In the two-stage helium refrigerator of a cryopump, this part joins the room-temperature end plate to a copper station near 80 K and should leak as little heat between them as it can. It spans 182 mm: the 304 end plate holds the first 8 mm and the station's collar the last 30 mm, both bored to suit it. A 72.6 mm displacer, lowered in from the warm end through a 74 mm opening, makes 25 mm strokes at 72 rpm with sprung seals that need a smooth 73 mm bore and run 25 to 55 mm from the warm end; helium inside reaches 28 bar, vacuum surrounds the part, and 500 are needed a year.

Heat leak asks for a thin wall of a poor conductor, and pressure sets how thin. I use drawn 304 tube, 76.2 mm outside, with a finished wall of 1.6 mm. At 28 bar the free wall carries 2.8 × 73 / (2 × 1.6) = 64 MPa.

The wall's section is 375 mm² and its free length 144 mm. With a conductivity integral of 2.7 kW/m it leaks 2,700 × 0.000375 / 0.144 = 7 W. Twice the wall would leak about 14 W.

Heat from brazing and welding can distort the bore, so it is honed to 73 mm afterwards. To leave the hone something to cut, the tube is bought with a 2.1 mm wall and bored to 72.7 mm before brazing. The hone can't pass the station at the cold end. There the bore is opened to 73.4 mm for 12 mm, which gives it room to run out. The wall is only 1.4 mm there, but the station's collar surrounds it, and the seals never travel that far.

At the warm end the bore tapers from 74 to 73 mm over 2 mm, which closes the seals as the displacer goes in.

CAD program (OpenSCAD, mm):

```openscad
// First cylinder, standing on its cold end at z = 0, with its warm end on top.

$fn = 192;

VESSEL_H = 420;
END_T = 16;
END_BORE = 74;
END_SOCKET = 8;
END_Z = VESSEL_H - END_T;
BORE_1 = 73;
TUBE_1 = 76.2;
STATION_1_Z = 218;
STATION_1_FLOOR = 12;
RUN_OUT = 0.4;
RUN_OUT_L = 12;
CYLINDER_1_Z = STATION_1_Z + STATION_1_FLOOR;
CYLINDER_1_L = END_Z + END_SOCKET - CYLINDER_1_Z;

// A body of revolution about z, from [diameter, z] corners.
module turned(profile) {
    rotate_extrude()
        polygon([for (p = profile) [p[0] / 2, p[1]]]);
}

bore = BORE_1;
tube = TUBE_1;
length = CYLINDER_1_L;
mouth = END_BORE;

turned([
    [bore, RUN_OUT_L + 1],
    [bore + RUN_OUT, RUN_OUT_L],
    [bore + RUN_OUT, 0],
    [tube, 0],
    [tube, length],
    [mouth, length],
    [bore, length - 2]
]);
```
